The job is the sheet for a servo rotor's core, 80 mm long, unskewed. It carries six rows of glued magnets.

Neighbours, all from the shaft's axis:
- Shaft: 22.02 mm, with one keyway 6 mm wide and 2 mm deep; the core goes on at 180 °C and must grip when cold
- Magnets: arcs of 50°, 42.5 mm inside and 48.4 mm outside diameter, one row every 60°; they must be held at their angle while the glue cures
- Three M3 tie rods on a 34 mm circle, 120° apart, clamp the stack

Peak torque is 11 N m, reversing, at up to 4,000 rpm. We need 240,000 sheets a year.

With 240,000 sheets a year, every feature that locates something should come out of the die. The sheet is 0.5 mm M400-50A, stamped progressively.

The core is 42.4 mm across, which leaves 0.05 mm of glue under the magnets. Between neighbouring rows there are 10°, or 3.7 mm; a rib 3.6 mm wide and 0.8 mm high fills that gap, sets the magnets' angle and backs up the glue against torque.

The 22 mm bore is 0.02 mm smaller than the shaft. At 180 °C it grows by 22 × 12 × 10⁻⁶ × 160 = 0.04 mm, so the stack slides on without a press. A tongue 5.9 mm wide and 1.7 mm high runs in the shaft's keyway. If the shrink fit slipped, the tongues would carry the 11 N m at under 20 MPa.

Three 3.1 mm holes pass the tie rods, with 2.6 mm of iron left outside them.

CAD program (FreeCAD, mm):

```python
"""Rotor lamination."""

import FreeCAD as App
import Part
from FreeCAD import Vector

LEAD_IN = 0.5
SHEET_T = 0.5
STATOR_BORE = 50
AIR_GAP, BANDAGE_T, MAGNET_T, GLUE = 0.5, 0.3, 2.95, 0.05
ROTOR_D = STATOR_BORE - 2 * AIR_GAP
MAGNET_D = ROTOR_D - 2 * BANDAGE_T
CORE_D = MAGNET_D - 2 * (MAGNET_T + GLUE)
POLES = 6
RIB_BETWEEN_W, RIB_BETWEEN_H = 3.6, 0.8  # on the core, between the rows of magnets
CORE_BORE = 22
TONGUE_W = 5.9
TONGUE_H = 1.7
TIE_RODS = 3
TIE_PCD = 34
TIE_HOLE = 3.1

ORIGIN = Vector(0, 0, 0)
Z = Vector(0, 0, 1)


def rounded_plate(length, width, radius, x, y):
    """Sheet-thick rectangle with rounded corners, centred on x, y."""
    plate = Part.makeBox(length, width, SHEET_T, Vector(x - length / 2, y - width / 2, 0))
    corners = [e for e in plate.Edges if e.BoundBox.ZLength > SHEET_T / 2]
    return plate.makeFillet(radius, corners)


# the seams of the core and the bore lie under a rib and the tongue
core = Part.makeCylinder(CORE_D / 2, SHEET_T).rotated(ORIGIN, Z, 180 / POLES)
rib = rounded_plate(2 * RIB_BETWEEN_H, RIB_BETWEEN_W, SHEET_T / 2, CORE_D / 2, 0)
ribs = [rib.rotated(ORIGIN, Z, (i + 0.5) * 360 / POLES) for i in range(POLES)]
bore = Part.makeCylinder(CORE_BORE / 2, SHEET_T).rotated(ORIGIN, Z, 90)
tongue = rounded_plate(TONGUE_W, 2 * TONGUE_H, LEAD_IN, 0, CORE_BORE / 2)
tie_hole = Part.makeCylinder(TIE_HOLE / 2, SHEET_T, Vector(TIE_PCD / 2, 0, 0))
tie_holes = [tie_hole.rotated(ORIGIN, Z, i * 360 / TIE_RODS) for i in range(TIE_RODS)]

lamination = core.multiFuse(ribs).cut(bore).fuse(tongue).cut(tie_holes)

result = lamination.removeSplitter()
Part.show(result)
```
